Five motor leads, each 1.5 mm thick and together 4.1 mm across, leave a motor through the side wall of its cast end bell, and this piece guides them and takes any pull up to 60 N. Take the stator's end face as height zero and the motor's axis as the other datum. The leads pass radially at 7.5 mm height. The wall has a notch open toward the stator, 10.8 mm high with 1° of draft: 6.1 mm wide outside, and 9.1 mm wide inside a shoulder 28.35 mm from the axis. The wall's outer side and the stator's edge lie at about 29.8 mm. Winding insulation reaches 26.2 mm. Behind the piece the leads are bound with a tie 5.9 mm across. The casting mustn't chafe the leads. Yearly need: 3,000.

The casting's edges would cut lead insulation, so a plastic bush lines the notch. PA6 is moulded with the notch's 1° of draft, and a slide forms the leads' way.

The piece stands on the stator's end, and the wall comes down over it, so no fastener is needed. Inside, a lip 9 mm wide and 1.9 mm thick lies behind the wall's shoulders. Outside, a 7 mm head keeps the piece from being pushed in. The neck between them is 6 mm wide, with 0.05 mm of play on each side.

The hole is 4.2 mm: the 4.1 mm bundle passes, the 5.9 mm tie doesn't. A pull therefore goes from the tie into the lip and on to the two shoulders. At 60 N over about 2 x 1.45 x 10 mm that is 2 MPa, which PA6 carries easily.

Below the hole the foot is cored out, with walls of about 1.1 mm, to avoid a thick lump that would sink.

The part in OpenSCAD (millimetres):

```openscad
// Lead outlet. Stands on the stator's end; the bell's wall comes down between its lip and its head.
//
// z runs along the motor's axis, away from the stator; z = 0 is the bell's outer face, 15 above the stator's end. The leads leave to +x.

$fn = 96;

FRAME = 60;
REAR_L = 15;
DRAFT = 1;
STATOR_W = 59.6;  // flush with the drafted bells
LEAD_OUT_Z = -7.5;
LEAD_OUT_W = 6;  // in the wall
LEAD_OUT_HEAD_W = 7;
LEAD_OUT_LIP = 1.5;  // square, on each side, in a recess of the wall
LEAD_OUT_INSIDE = 26.4;  // axis to the lip's back
LEAD_OUT_SHOULDER = 28.3;
LEAD_OUT_WALL = 1.1;
LEAD_OUT_PLAY = 0.05;
LEAD_OUT_HOLE = 4.2;
LEAD_OUT_PROUD = 1.4;
LEAD_NOTCH_H = REAR_L + LEAD_OUT_Z + LEAD_OUT_HOLE / 2 + LEAD_OUT_WALL;
LEAD_LIP_W = LEAD_OUT_W + 2 * LEAD_OUT_LIP;

head = STATOR_W / 2 + LEAD_OUT_PLAY;
front = FRAME / 2 + LEAD_OUT_PROUD;
eps = 0.01;

// A block that narrows upwards from its size at z = 0; it can reach below that.
module drafted_block(start, end, width, height, below = 0) {
    length = end - start;
    grow = 2 * below * tan(DRAFT);
    shrink = 2 * height * tan(DRAFT);
    translate([(start + end) / 2, 0, -below])
        linear_extrude(height + below,
                       scale = [(length - shrink) / (length + grow), (width - shrink) / (width + grow)])
            square([length + grow, width + grow], center = true);
}

// Clears the outlet's side from y outwards, and widens upwards with the draft.
module side_gap(start, end, y) {
    size = [end - start, LEAD_LIP_W / 2 + 1 - y];
    hull() {
        translate([start, y, -eps])
            linear_extrude(eps)
                square(size);
        translate([start, y, LEAD_NOTCH_H])
            linear_extrude(eps)
                offset(r = LEAD_NOTCH_H * tan(DRAFT))
                    square(size);
    }
}

// Cores the outlet's foot.
module lead_outlet_pocket() {
    drafted_block(LEAD_OUT_INSIDE + LEAD_OUT_WALL, front - LEAD_OUT_WALL,
                  LEAD_OUT_W - 2 * LEAD_OUT_WALL,
                  LEAD_NOTCH_H - LEAD_OUT_HOLE - 2 * LEAD_OUT_WALL, below = eps);
}

difference() {
    translate([0, 0, -REAR_L])
        difference() {
            drafted_block(LEAD_OUT_INSIDE, front, LEAD_LIP_W, LEAD_NOTCH_H);
            for (side = [0, 1])
                mirror([0, side, 0]) {
                    side_gap(LEAD_OUT_SHOULDER, head, LEAD_OUT_W / 2);
                    side_gap(LEAD_OUT_SHOULDER, front + 1, LEAD_OUT_HEAD_W / 2);
                }
            lead_outlet_pocket();
        }
    translate([LEAD_OUT_INSIDE - 1, 0, LEAD_OUT_Z])
        rotate([0, 90, 0])
            cylinder(h = front - LEAD_OUT_INSIDE + 2, r = LEAD_OUT_HOLE / 2);
}
```
